The cutting motor of a robotic mower moves 40 mm up and down through the floor of a sealed chassis. This part carries it. Origin: the disc's axis at blade height, x rearward, z up.

- Motor: 57 mm across, 50 mm long, flange at z = 31, pilot 22 mm, four M4 threads on a 38 mm circle. Its shaft goes down through a 10 x 18 x 4 mm lip seal. A 50 x 1.5 mm O-ring seals the flange. The motor's screws come from below, each with a bonded seal 7.2 mm across under its head, which keeps water out of its hole.
- The floor's opening is 72 mm across. A bellows grips the part from z = 21 to 28, on 66 mm.
- Two fixed 6 mm rods stand at (-48, -20) and (0, 52), and an M10 x 1.5 screw at (-52, 0).
- Lowest position: the floor is at z = 103. Highest: a plate is at z = 133.5. Both are end stops.
- A 6 x 3 mm magnet at (41, 0) faces up.
- The screw gives 150 N; the moving weight is 15 N.
- Wet below, dry above. 15,000 a year.

Cup, seal seat, nut and guides must line up, so I mould them as one piece in glass-filled nylon, which is stiff and takes a thread.

The cup has 2.5 mm walls, 66 mm across at its foot and about 69 mm at the top, so it passes the opening. Its floor holds the lip seal, the O-ring's groove and the motor's pilot. Three arms above the floor's level carry the rest, with ribs beneath.

The nut is tapped straight into a boss 20 mm long. Beside it a sleeve 30.5 mm long is reamed to 8 mm for two lined bushes, 24 mm apart. The weight hangs 52 mm from the screw, so each bush bears 15 x 52 / 24 = 33 N. Friction of a tenth costs about 7 N of the 150. The second sleeve is bored to 6.5 mm and only stops rotation, so the rods don't bind. Both sleeves end at z = 103 and 133.5, where they meet floor and plate as stops.

The part in build123d (millimetres):

```python
"""Motor carrier. A cup for the disc motor with the shaft's seal in its floor; the nut, two sleeves and the home magnet stand on its arms."""

import math
from build123d import *

DRAFT = 1
WALL = 3
RIB = 1.8
COVE = WALL / 2
ROOT_COVE = 1
COVE_SINK = 0.02  # a radius that is added to a face runs out just under it
BEARING_PRESS = 0.09
GLUE = 0.1
LEAD_IN = 0.5
O_RING_GROOVE = (1.9, 1.15)  # width and depth, for a cord of 1.5
MOTOR_Z = 31
MOTOR_PILOT = 22
MOTOR_PCD = 38
O_RING = (50, 1.5)
DISC_SEAL = (10, 18, 4)
DISC_SEAL_Z = 24.8
CARRIER_R, CARRIER_FOOT, ARM_Z, CARRIER_TOP, GUIDE_TOP, NUT_Z = 33, 21, 103, 115.5, 133.5, (106, 126)
GUIDE_R = 52
ROD_D = 6
RODS = ((-48, -20), (0, GUIDE_R))  # the first guides, in two bushes beside the lead screw; the second only keeps the carrier from turning
GUIDE_BUSH, ROD_PLAY = (6, 8, 6), 0.5  # bore, outside and length; play on the second rod
SLEEVE_BORES = (GUIDE_BUSH[1], ROD_D + ROD_PLAY)
LEAD_D = 10
HOME_X = 41
HOME_MAGNET = (6, 3)
CUT = Mode.SUBTRACT


def slope(degrees):
    return math.tan(math.radians(degrees))


def rect(x0, x1, y0, y1, r=0):
    return [(x0, y0, r), (x1, y0, r), (x1, y1, r), (x0, y1, r)]


def rounded(corners, grow=0):
    """The outline through corners (x, y, radius), moved outward by grow."""
    points = [Vector(*c[:2]) for c in corners]
    hand = math.copysign(1, sum(a.cross(b).Z for a, b in zip(points, points[1:] + points[:1])))
    turns = []
    for k, corner in enumerate(corners):
        a, b = (points[k] - points[k - 1]).normalized(), (points[(k + 1) % len(points)] - points[k]).normalized()
        at = points[k] + Vector(a.Y + b.Y, -a.X - b.X) * (hand * grow / (1 + a.dot(b)))
        angle = math.atan2(a.cross(b).Z, a.dot(b))
        if len(corner) > 2 and corner[2] and abs(angle) > 1e-6:
            r = max(corner[2] + grow * hand * math.copysign(1, angle), 0.3)
            run = r * math.tan(abs(angle) / 2)
            turns.append((at - a * run, at + (b - a).normalized() * (r / math.cos(angle / 2) - r), at + b * run))
        else:
            turns.append((at,))
    edges = []
    for turn, after in zip(turns, turns[1:] + turns[:1]):
        edges += [Edge.make_three_point_arc(*turn)] if len(turn) > 1 else []
        edges.append(Edge.make_line(turn[-1], after[0]))
    return Wire(edges)


def plan(corners, z=0, grow=0):
    """A level sketch that faces up."""
    face = Face(rounded(corners, grow))
    return (face if face.normal_at().Z > 0 else -face).translate((0, 0, z))


def section(corners, grow=0):
    """A sketch in x and z, to revolve or to extrude across."""
    return plan(corners, 0, grow).rotate(Axis.X, 90)


def tapered(corners, z0, z1, draft=DRAFT, grow=0):
    """Two sketches to loft: full size at z0, and narrower by the draft at z1."""
    return [plan(corners, z0, grow), plan(corners, z1, grow - abs(z1 - z0) * slope(draft))]


def block(corners, z0, z1, draft=DRAFT, grow=0):
    return Solid.make_loft([face.outer_wire() for face in tapered(corners, z0, z1, draft, grow)], ruled=True)


def peg(d, z0, z1, draft=0):
    """A round boss or hole on the z axis: d across at z0, and narrower by the draft at z1."""
    base, high = Plane((0, 0, z0), x_dir=(1, 0, 0), z_dir=(0, 0, z1 - z0)), abs(z1 - z0)
    return Solid.make_cone(d / 2, d / 2 - high * slope(draft), high, base) if draft else Solid.make_cylinder(d / 2, high, base)


def rib(a, b, edge, root, thick=RIB, floor=None):
    """A rib from a to b in plan that thickens from its free edge to its root; it runs into a floor with a radius."""
    way = Vector(*b) - Vector(*a)
    solid = block(rect(0, way.length, -thick / 2, thick / 2), edge, root, -0.6)
    return (solid if floor is None else coved(solid, floor)).rotate(Axis.Z, math.degrees(math.atan2(way.Y, way.X))).translate((*a, 0))


def coved(solid, level, r=ROOT_COVE):
    """A boss or rib with a radius round its root, on a pad that lies within the floor or ceiling at that level."""
    bounds = solid.bounding_box()
    way = math.copysign(1, bounds.center().Z - level)
    pad = block(rect(bounds.min.X, bounds.max.X, bounds.min.Y, bounds.max.Y), level - way * COVE_SINK, level - way * WALL / 2, 0, r + 0.5)
    joined = pad.fuse(solid)
    return joined.fillet(r, new_edges(pad, solid, combined=joined))


def o_ring_groove(ring, face, way):
    """Its section, in a face that looks up (1) or down (-1)."""
    middle, (wide, deep) = sum(ring) / 2, O_RING_GROOVE
    return section(rect(middle - wide / 2, middle + wide / 2, face - way * deep, face))


plate, inner, pilot, seal = CARRIER_TOP - WALL, CARRIER_R - 2.5, MOTOR_PILOT / 2 + 0.05, (DISC_SEAL[1] - BEARING_PRESS) / 2
lean, foot, step = (plate - CARRIER_FOOT) * slope(0.8), DISC_SEAL_Z - 1.2, MOTOR_Z - 2.2
cup = [(pilot, step), (seal + LEAD_IN, step), (seal, step - LEAD_IN), (seal, DISC_SEAL_Z), (seal - 1.5, DISC_SEAL_Z), (seal - 1.5, foot), (seal + 3.2, foot), (seal + 3.4, MOTOR_Z - WALL, COVE)]
cup += [(inner - 0.1, MOTOR_Z - WALL, COVE), (inner, CARRIER_FOOT), (CARRIER_R, CARRIER_FOOT), (CARRIER_R + lean, plate), (CARRIER_R + lean - 0.05, CARRIER_TOP)]
cup += [(inner + lean, CARRIER_TOP), (inner + 0.1, MOTOR_Z, 1.5), (pilot + LEAD_IN, MOTOR_Z), (pilot, MOTOR_Z - LEAD_IN)]
nut, guide, start = (-GUIDE_R, 0), RODS[0], CARRIER_R + 0.5
with BuildPart() as arms:
    with BuildSketch(Plane.XY.offset(plate - WALL)):
        add(plan(rect(-GUIDE_R - 10, 0, guide[1] - 9, 10, 10)))
        SlotCenterPoint((HOME_X / 2, 0), (HOME_X, 0), 20)
        SlotCenterPoint((0, GUIDE_R / 2), RODS[1], 20)
        Circle(CARRIER_R, mode=CUT)
    extrude(amount=2 * WALL)
    root = CARRIER_R + lean - 0.06
    revolve(section([(root, ARM_Z), (root, plate, COVE), (2 * GUIDE_R, plate), (2 * GUIDE_R, ARM_Z)]), mode=CUT)
with BuildPart() as carrier:
    revolve(section(cup))
    revolve(o_ring_groove(O_RING, MOTOR_Z, 1), mode=CUT)
    add(arms.part)
    for spot, d, ends, draft in (*((rod, bore + 5.6, (ARM_Z, GUIDE_TOP), 0.8) for rod, bore in zip(RODS, SLEEVE_BORES)), (nut, LEAD_D + 6.4, NUT_Z, DRAFT)):
        with Locations(spot):
            add([peg(d, plate + 1, end, draft) for end in ends])
        fillet(carrier.edges(Select.NEW).filter_by(GeomType.CIRCLE), ROOT_COVE)
    for a, b in (*(((x * start / GUIDE_R, y * start / GUIDE_R), (x, y)) for x, y in RODS), *(((-start, y), (-GUIDE_R, y)) for y in (-5, 5)), (nut, guide)):
        add(rib(a, b, NUT_Z[0] + 0.5, plate + 1, 2.2, plate))
    for spot, bore in zip((*RODS, nut), (*SLEEVE_BORES, LEAD_D)):
        with Locations(spot):
            Hole(bore / 2)
    with Locations((HOME_X, 0)):
        add(peg(HOME_MAGNET[0] + 4, plate + 1, plate - 2, DRAFT))
        add(peg(HOME_MAGNET[0] + GLUE, CARRIER_TOP, CARRIER_TOP - HOME_MAGNET[1]), mode=CUT)
    with PolarLocations(MOTOR_PCD / 2, 4, 45):
        Hole(2.2)

result = carrier.part
```
